All the leads from a vehicle's control mast end in one plug, which is screwed on by hand inside the body. This bracket holds the socket for it upright over the plate that carries the electronics.

Datum: the socket's axis at the plate's top face; y forward, mm.

- Socket: M20 thread with a flat 1.5 deep that stops it turning, flange Ø26. Its seat faces up, 81 above the plate, and its nut, 24 across flats, comes from below.
- Plate: M4 nuts at (±13, −37).
- Two cable grommets, Ø48, stand in the plate at (±33, 23), with leads rising from them. At the seat's height the nearest, a motor's lead of Ø8, is at (−24.5, 24).
- The body's rear wall is at y −50.
- A hand presses the plug down with about 50 N.
- Dry; 200 a year.

The grommets take up the plate ahead of the socket, so the foot has to point to the rear while the shelf points forward. That makes a Z, laser cut from 2 mm galvanised sheet and folded twice. It needs no paint.

The upright stands 19 mm behind the socket's axis, which clears the 26 mm flange and the nut. The foot runs 28 mm back from there, to y −47, and ends just ahead of the rear wall. Two 4.5 mm holes take its M4 screws.

The socket's hole is a D of 20.3 mm, with 0.15 mm of play all round, so the socket can't turn when the plug's ring is tightened. Pressing with 50 N at 19 mm gives about 1 N m. On a section 44 mm wide and 2 thick that is 32 MPa.

The shelf's front corners reach over the grommets. Square, they would lie at (±22, 19), and the motor's lead would pass under 2 mm from the left one, which could chafe it. Both corners are rounded to 8 mm; that leaves the lead nearly 5 mm.

The model, in CadQuery:

```python
"""Plug bracket. Its origin is the foot of the upright's front face, on the plate; +x points to the rear and +y to the right, so the socket's axis lies at x = -19."""

import math

import cadquery as cq

SHEET = 2
STOUT = 3
CLEAR = {3: 3.4, 4: 4.5, 5: 5.5, 6: 6.6}  # clearance holes, ISO 273
SOCKET_FLAT, SOCKET_PLAY = 1.5, 0.15  # a panel socket's thread has a flat, and its hole is a D
SLOT_TOP = 301
SHELF_TOP = SLOT_TOP + STOUT
BRACKET_FOOT, BRACKET_SCREW = 28, 18
PLUG_Z = 385
PLUG_BRACKET_W = 44
PLUG_REACH = 19
PLUG_THREAD = 20
PLUG_CORNER = 8  # keeps the shelf off a motor's lead that rises beside it
SIDES = (1, -1)  # right, left


def flatted(workplane, d):
    """A circle with a flat toward +y."""
    flat = d / 2 - SOCKET_FLAT
    half = math.sqrt((d / 2) ** 2 - flat**2)
    return workplane.moveTo(-half, flat).threePointArc((0, -d / 2), (half, flat)).close()


def bracket_screws(width):
    return [(BRACKET_SCREW, s * (width / 2 - 9)) for s in SIDES]


shelf = PLUG_Z - SHELF_TOP - SHEET
bracket = (
    cq.Workplane("XZ")
    .polyline([
        (-2 * PLUG_REACH, shelf),
        (0, shelf),
        (0, 0),
        (BRACKET_FOOT, 0),
        (BRACKET_FOOT, SHEET),
        (SHEET, SHEET),
        (SHEET, shelf + SHEET),
        (-2 * PLUG_REACH, shelf + SHEET),
    ])
    .close()
    .extrude(PLUG_BRACKET_W / 2, both=True)
)
# inside and outside of each bend
for inside, outside in [
    ((0, 0, shelf), (SHEET, 0, shelf + SHEET)),
    ((SHEET, 0, SHEET), (0, 0, 0)),
]:
    bracket = bracket.edges(cq.selectors.NearestToPointSelector(inside)).fillet(SHEET)
    bracket = bracket.edges(cq.selectors.NearestToPointSelector(outside)).fillet(2 * SHEET)
bracket = bracket.edges("|Z and <X").fillet(PLUG_CORNER)

screws = cq.Workplane("XY").pushPoints(bracket_screws(PLUG_BRACKET_W)).circle(CLEAR[4] / 2).extrude(SHEET)
socket = flatted(
    cq.Workplane("XY", origin=(-PLUG_REACH, 0, shelf)), PLUG_THREAD + 2 * SOCKET_PLAY
).extrude(SHEET)

result = bracket.cut(screws).cut(socket)
```
